- Guides the top of a valve stem just below its handle, and keeps an O-ring in place beneath it.
- Stem: 13.97 mm, turning 90° by hand.
- Housing: a 22 mm counterbore in painted iron. Its floor, 120 mm above the pipe axis, surrounds the O-ring's 19 mm bore.
- Above: a retaining ring that turns with the stem, its underside at 132.3 mm.
- Side load: up to 1 kN when the handle is forced.
- Damp, unlubricated after assembly, warmed by pipes at up to 100 °C.
- Drops in by hand from above; 4,000 a year.

Acetal slides on stainless steel without grease and does not corrode in a damp neck. The load is light for it: 1,000 N over 14 mm by the 11.2 mm between the chamfers is about 6.4 MPa.

The length is 12 mm, which fills the counterbore to within 0.3 mm of the turning ring, so the bushing cannot lift off the O-ring and is not pinched. The outside is 21.9 mm for a loose fit by hand. The 14.1 mm bore leaves 0.13 mm for the stem.

It is turned, bored and parted from rod, which needs no mould. Chamfers of 0.4 mm at both ends make it reversible.

CAD program (OpenSCAD, mm):

```openscad
// Top bushing, with z = 0 at its lower end, which stands 120 mm above the pipe axis.

$fn = 96;

bushing_l = 12;
bushing_d = 21.9;
bushing_bore = 14.1;
chamfer = 0.4;

module bushing() {
    ri = bushing_bore / 2;
    ro = bushing_d / 2;

    rotate_extrude()
        polygon([
            [ri + chamfer, 0],
            [ro - chamfer, 0],
            [ro, chamfer],
            [ro, bushing_l - chamfer],
            [ro - chamfer, bushing_l],
            [ri + chamfer, bushing_l],
            [ri, bushing_l - chamfer],
            [ri, chamfer]
        ]);
}

bushing();
```
